- One ring sits at each end of a magnet rotor and gives up metal where the rotor is balanced.
- Datum: the end face of the rotor core, on the shaft's axis.
- Shaft seat: 22.03 mm, steel. At the front end a shaft collar stands 3 mm from the core.
- Magnets: their ends lie against the ring between R17.5 and R21, and their flux must not be shorted.
- Room: the stator bore is 43 mm at the core's end. At the rear, resin narrows it by 0.38 mm in diameter for each millimetre outward.
- Up to 4500 rpm, and about 100 K above room temperature. The ring must not creep on the shaft.
- The same ring serves both ends: 40,000 a year.

The ring must be heavy, easy to cut and non-magnetic; steel across the magnet ends would short their flux. Free-cutting brass C360 does all three, and a plain ring is quickly turned and parted from tube.

The collar fixes its thickness at 3 mm. At 40 mm outside it covers most of the magnets' ends and puts the balancing metal at a large radius. It clears the stator bore by 1.5 mm a side, and the resin by 0.9 mm at the ring's rear edge. Each ring weighs about 22 g.

The bore is 21.98 mm, so it presses on with 0.05 mm of interference. Brass outgrows steel by about 22 x 8.5e-6 x 100 = 0.02 mm when hot, which leaves 0.03 mm of grip. All edges are broken by 0.4 mm to start the press, and the ring has no wrong way round.

The part in FreeCAD (millimetres):

```python
"""Balance ring."""

import FreeCAD as App
import Part
from FreeCAD import Vector

LEAD_IN = 0.4
ROTOR_BORE = 22
BALANCE_D, BALANCE_T, BALANCE_BORE = 40, 3, ROTOR_BORE - 0.02


def half_section(points):
    """A face of (radius, z) points, to revolve about z."""
    corners = [Vector(r, 0, z) for r, z in points]
    return Part.Face(Part.makePolygon(corners + corners[:1]))


def ring_section(bore, outside, length, edge):
    """The section of a ring with all four edges broken."""
    r0, r1 = bore / 2, outside / 2
    return half_section([(r0 + edge, 0), (r1 - edge, 0), (r1, edge), (r1, length - edge), (r1 - edge, length), (r0 + edge, length), (r0, length - edge), (r0, edge)])


ring = ring_section(BALANCE_BORE, BALANCE_D, BALANCE_T, LEAD_IN).revolve(Vector(0, 0, 0), Vector(0, 0, 1), 360)

result = ring
Part.show(result)
```
